A metal screw cap closes a glue barrel that runs at up to 200 °C. Please design the insulating cover through which an operator in heat-resistant gloves grips and turns it.

The cap is 64 mm across and 48.5 mm high. In its top are three M4 threads, 9 mm deep, on a 24 mm radius. In the middle sits an air coupling with a hexagon 14 mm across flats and 9 mm high, which must stay free. The cap's foot comes as near as 4.5 mm to the ring below and may go almost down to it, so nothing may hang lower than the cap.

Cable clips behind the cap limit the diameter to 90 mm. At the foot the limit is 76 mm, because heater and sensor leads rise from the ring there, 38 mm from the axis. The cover stays on the cap for good and has to carry the full turning effort, hot or cold. Glue drips on it now and then. We make 300 of these heads a year.

It has to bear 200 °C, insulate and shed glue. PTFE does all three, and at 300 a year it is turned from bar without a mould.

The cover is 73 mm across, which leaves a wall of 4.35 mm round the cap between the flutes and stays well inside the clips. Hot, it grows to about 75 mm, which still clears the leads. It has a skirt of 47 mm and a top of 5.5 mm, 52.5 mm in all, so its foot ends 1.5 mm above the cap's when cold. At 200 °C a skirt as long as the cap would grow by about 1.3 mm and the cap by 0.2 mm, so it would hang 1.1 mm too low. The shorter one still ends about 0.4 mm above the cap's foot.

The bore is 64.3 mm. PTFE expands far more than aluminium: over 175 K the bore grows by about 1.7 mm and the cap by 0.3 mm. A press fit would be loose just when it is needed, so the turning effort goes through three countersunk M4 screws. The 9 mm countersinks put their heads flush, out of the glove's way, with about 3 mm of PTFE beneath.

A 22 mm hole clears the coupling's hexagon, which is 16.2 mm over its corners. The upper edge is chamfered by 1 mm.

A smooth round would be too slippery to turn. PTFE's friction is only about 0.1, so a glove that squeezes it with 200 N would bring about 0.1 x 200 N x 73 mm = 1.5 N m onto it, too little to tighten or free a cap of this size. So eight flutes 12 mm wide and 2 mm deep are milled along the whole outside. The glove pushes against their square shoulders, which are 1.5 mm high; they leave 2.35 mm of PTFE over the cap.

The part in build123d (millimetres):

```python
"""Cap cover, on the barrel's axis: the cap's foot is at z = 212.5 and its top at z = 261."""

from build123d import *

def lifted(places, height):
    return [at * Pos(0, 0, height) for at in places]


CLEAR = {3: 3.4, 4: 4.5, 5: 5.5, 6: 6.6, 8: 9, 10: 11}  # ISO 273, medium
SINK_D = 9  # for M4 countersunk heads, ISO 10642
CAP_D = 64
CAP_Z = (212.5, 261)
CAP_COVER_D, CAP_COVER_Z, CAP_COVER_HOLE = 73, (CAP_Z[0] + 1.5, 266.5), 22  # the skirt has room to grow when hot
CAP_COVER_FLUTES = (8, 12, 2)  # for the glove's grip: number, width and depth
CAP_HOLES = [Rot(0, 0, turn) * Pos(24, 0, CAP_Z[1]) for turn in (90, 210, 330)]


def turned(profile, mode=Mode.ADD, places=(Pos(),)):
    """A body of revolution about z, from its outline as (diameter, z)."""
    with BuildPart() as body:
        with BuildSketch(Plane.XZ):
            Polygon(*[(d / 2, z) for d, z in profile], align=None)
        revolve()
    with Locations(*places):
        add(body.part, mode=mode)


foot, top = CAP_COVER_Z
with BuildPart() as cover:
    turned([(CAP_D + 0.3, foot), (CAP_COVER_D, foot), (CAP_COVER_D, top - 1), (CAP_COVER_D - 2, top), (CAP_COVER_HOLE, top), (CAP_COVER_HOLE, CAP_Z[1]), (CAP_D + 0.3, CAP_Z[1])])
    with Locations(*lifted(CAP_HOLES, top - CAP_Z[1])):
        CounterSinkHole(CLEAR[4] / 2, SINK_D / 2, top - CAP_Z[1], 90)
    count, wide, deep = CAP_COVER_FLUTES
    with PolarLocations(CAP_COVER_D / 2, count):
        Box(2 * deep, wide, 3 * top, mode=Mode.SUBTRACT)  # along the whole outside

result = cover.part
```
